This part joins a vacuum gauge to its port and forms the chamber round its hot wire; 20,000 are needed a year. From the port face, it needs a DN 16 ISO-KF flange: 30 mm outside, 3 mm rim, 15° back, recess 17.2 x 2.5 mm. A plastic base, 15 to 25 mm back, has a 12.2 mm bore and, in its front 3 mm, a keyed pocket 17.7 mm across with three flats 7.1 mm from the axis; an M12 x 0.75 ring nut, 3 mm thick, comes over the rear and clamps it. A baffle with a 5.54 mm spigot and a 7 mm brim presses in from the front, its brim seating at 10 mm. The wire, a 0.2 mm coil, runs 0.87 mm off the axis from 16 to 27.5 mm and needs a wall within 4 mm. A header with an 8.96 x 0.8 mm rim and a 7 mm hub is welded in, flush at 31 mm. Loads: 10 bar inside, 100 N sideways at 60 mm, 3 Nm of twist from the base.

Flange, chamber and weld seat in one piece leave just one joint to weld tight, the header's. 304L welds cleanly and suits vacuum. The part is round apart from three flats, so it is turned from bar and the flats are milled.

- **Neck:** 12 mm outside, 10 mm inside. The side load gives 100 N x 54.6 mm / 88 mm³ = 62 MPa, against a yield of about 170. Fillets of 0.8 mm ease both ends.
- **Chamber:** the bore drops to 5.5 mm at 10 mm depth. The step seats the baffle's brim, the bore grips its spigot, and the coil clears the wall by 1.8 mm.
- **Collar:** 17.5 mm across with flats 7 mm from the axis on three sides only, so it enters the base one way round and takes twist.
- **Rear lip:** 10.6 mm outside, below the thread's root, so the ring nut passes. Its 9 mm seat leaves a 0.8 mm wall, as thick as the header's rim, for an even weld.

The model, in build123d:

```python
"""Body."""

from math import radians, tan
from build123d import *

EDGE = 0.3
FLANGE_D, FLANGE_RIM, FLANGE_TAPER = 30, 3, 15
RECESS_D, RECESS_DEPTH, RECESS_EDGE = 17.2, 2.5, 0.2
NECK_D, NECK_FILLET = 12, 0.8
COLLAR_D, COLLAR_FLAT, COLLAR_Y, COLLAR_END = 17.5, 7, 14.7, 18
BORE_D = 10
BORE_END, CELL_D = 10, 5.5  # the narrow bore is the filament's cold wall; 1.5 cm3 of gas behind the seal face
THREAD_D = 12
THREAD_END = 28.5
LIP_D, LIP_BORE, LIP_Y, BODY_L = 10.6, 8.4, 28, 31  # weld lip
BACK_Y = FLANGE_RIM + (FLANGE_D - NECK_D) / 2 * tan(radians(FLANGE_TAPER))
HEADER_D = 9
HEADER_RIM = 0.8  # the weld melts right through it and leaves no crevice


def station(y):
    """The plane across the axis at y; it looks toward the flange."""
    return Plane.XZ.offset(-y)


def collar(grow=0):
    """Round on the -X side, with flats on the other three."""
    with BuildSketch() as section:
        Circle(COLLAR_D / 2 + grow)
        with Locations((COLLAR_FLAT + grow, 0)):
            Rectangle(2 * COLLAR_D, 2 * (COLLAR_FLAT + grow), align=(Align.MAX, Align.CENTER), mode=Mode.INTERSECT)
    return section.sketch


def corners(sketch, *points):
    return [sketch.vertices().sort_by_distance((*p, 0))[0] for p in points]


flange, recess, neck, bore, cell = FLANGE_D / 2, RECESS_D / 2, NECK_D / 2, BORE_D / 2, CELL_D / 2
thread, lip, seat = THREAD_D / 2, LIP_D / 2, HEADER_D / 2
with BuildPart() as body:
    with BuildSketch() as half:
        Polygon((recess, 0), (flange, 0), (flange, FLANGE_RIM), (neck, BACK_Y), (neck, COLLAR_Y),
                (COLLAR_D / 2, COLLAR_Y), (COLLAR_D / 2, COLLAR_END), (thread, COLLAR_END),
                (thread, THREAD_END - thread + lip), (lip, THREAD_END), (lip, BODY_L), (seat, BODY_L),
                (seat, BODY_L - HEADER_RIM), (LIP_BORE / 2, BODY_L - HEADER_RIM), (LIP_BORE / 2, LIP_Y), (cell, LIP_Y),
                (cell, BORE_END), (bore, BORE_END), (bore, RECESS_DEPTH), (recess, RECESS_DEPTH), align=None)
        fillet(corners(half, (neck, BACK_Y), (neck, COLLAR_Y)), NECK_FILLET)
        chamfer(corners(half, (flange, 0), (bore, RECESS_DEPTH), (cell, BORE_END), (cell, LIP_Y)), EDGE)
        chamfer(corners(half, (recess, 0)), RECESS_EDGE)
    revolve(axis=Axis.Y)
    with BuildSketch(station(COLLAR_END)):
        Circle(COLLAR_D)
        add(collar(), mode=Mode.SUBTRACT)
    extrude(amount=COLLAR_END - COLLAR_Y, mode=Mode.SUBTRACT)

result = body.part
```
